- Joins the root of a soft finger to the palm: it gives the first joint a face to bond to and closes the gap round a stiff base plate.
- Datum: the base plate's underside is z = 0; x = 0 in mid-finger, y = 0 on the gripping face.
- Base plate, on the seat: 19 × 15 × 2 mm from y = 0, with a 6.2 mm hole at y 8.3 and a 2.5 mm hole at y 2.6, countersunk below.
- Joint: silicone, 21 × 16 mm with 5 mm back corners, its end at z 2.6. Its air stub, 5 mm across, passes down at y 8.3. Two pegs, 2 mm across, enter the plate at x ±7, y 2.1. Its mesh, 19 mm wide and 0.2 mm thick, laps down the gripping side from z 2.6 to 0.6 and is bonded to the plate there.
- Palm seat: flat, 23 mm wide, y −1 to 17, at z −0.1 to leave room for sealant.
- Load: the joint bends with up to 0.11 N m.
- 25 a year, indoors.

The joint is silicone and the plate is not, so this piece is silicone too, cast directly onto the primed plate. The joint then bonds rubber to rubber.

Over the plate lies a 0.6 mm film that brings the face up to z 2.6. The same 0.6 mm lines the plate's hole and leaves 5 mm for the stub. Silicone also fills the countersunk hole near the gripping face, where it forms a headed plug that cannot pull out upward.

Round the sides and back, the foot is 2 mm wide and 1.4 mm high, which gives sealant a rim to hold on the palm. Above that it tapers to the joint's own 21 × 16 mm outline, so there is no step. The gripping side stays flush with the plate. Two 3 mm openings in the film let the pegs through.

The model, in build123d:

```python
"""Root seal."""

from build123d import *

LEAD_IN = 0.5
FINGER_W, FINGER_D, BACK_R, FRONT_R, SKIN_T = 21, 16, 5, 0.6, 1
BONE_W, BONE_D = FINGER_W - 2 * SKIN_T, FINGER_D - SKIN_T
PLATE_T = 2.6
BONE_END = 1.4
FILM_T = 0.6  # the seal's silicone over the plate and round the stub, cast on the primed PLA
KEY_D = 2.5
FRONT_KEY_Y = 2.6
PEG_X = 7
PEG_Y = 2.1
PEG_D = 2
PEG_PLAY = 0.2
PIN_SHOULDER_D = 3
PEGS = [(-PEG_X, PEG_Y), (PEG_X, PEG_Y)]
STUD_D, STUD_L, STUD_X, STUD_Y = 3, 3, 6.5, 11  # two studs set each base plate on the palm
STUDS = [(-STUD_X, STUD_Y), (STUD_X, STUD_Y)]
SEAL_W, SEAL_R = 2, 1.4
STUB_Y = 8.3
STUB_D = 5
STUB_HOLE = STUB_D + 2 * FILM_T
BELOW = (Align.CENTER, Align.CENTER, Align.MAX)


def facing(y):
    """A plane across the finger at y: its x and y are the finger's x and z, and it looks out of the gripping face."""
    return Plane.XZ.offset(-y)


def finger_section(inset=0.0, front=0.0, back=None):
    """The digit's outline, drawn in by inset at the sides and back, from y = front to y = back."""
    with BuildSketch() as outline:
        Rectangle(FINGER_W - 2 * inset, FINGER_D - inset, align=(Align.CENTER, Align.MIN))
        fillet(outline.vertices().group_by(Axis.Y)[-1], BACK_R - inset)
        if not inset:
            fillet(outline.vertices().group_by(Axis.Y)[0], FRONT_R)
        if front:
            split(bisect_by=facing(front), keep=Keep.BOTTOM)
        if back:
            split(bisect_by=facing(back), keep=Keep.TOP)
    return outline.sketch


def peg_sockets(z, outward):
    """The two sockets in the end face at z, which looks up (1) or down (-1): wide through the film, narrow and blind in the plate."""
    with BuildPart() as sockets:
        with Locations(*PEGS), Locations(Pos(0, 0, z) * Rot(90 - 90 * outward, 0, 0)):
            Cylinder(PIN_SHOULDER_D / 2, FILM_T, align=BELOW)
            Cylinder((PEG_D + PEG_PLAY) / 2, FILM_T + BONE_END, align=BELOW)
    return sockets.part


def make_base_plate():
    with BuildPart() as plate:
        extrude(finger_section(SKIN_T), PLATE_T - FILM_T)
        with Locations((0, STUB_Y)):
            Hole(STUB_HOLE / 2)
        with Locations(Pos(0, FRONT_KEY_Y) * Rot(180, 0, 0)):  # keys the seal to the plate
            CounterSinkHole(KEY_D / 2, KEY_D / 2 + 0.35, PLATE_T, 90)
        add(peg_sockets(PLATE_T, 1), mode=Mode.SUBTRACT)
        with Locations(*STUDS):
            Cylinder(STUD_D / 2, STUD_L, align=BELOW)
        chamfer(plate.edges().group_by(Axis.Z)[0], LEAD_IN)
    return plate.part


with BuildPart() as seal:
    with BuildSketch() as outline:
        Rectangle(BONE_W + 2 * SEAL_W, BONE_D + SEAL_W, align=(Align.CENTER, Align.MIN))
        fillet(outline.vertices().group_by(Axis.Y)[0], FRONT_R)
        fillet(outline.vertices().group_by(Axis.Y)[-1], BACK_R + SKIN_T)
    extrude(amount=SEAL_R)
    loft([seal.faces().sort_by(Axis.Z)[-1], Pos(0, 0, PLATE_T) * finger_section().face()], ruled=True)
    add([make_base_plate(), peg_sockets(PLATE_T, 1)], mode=Mode.SUBTRACT)
    with Locations((0, STUB_Y)):
        Hole(STUB_D / 2)

result = seal.part
```
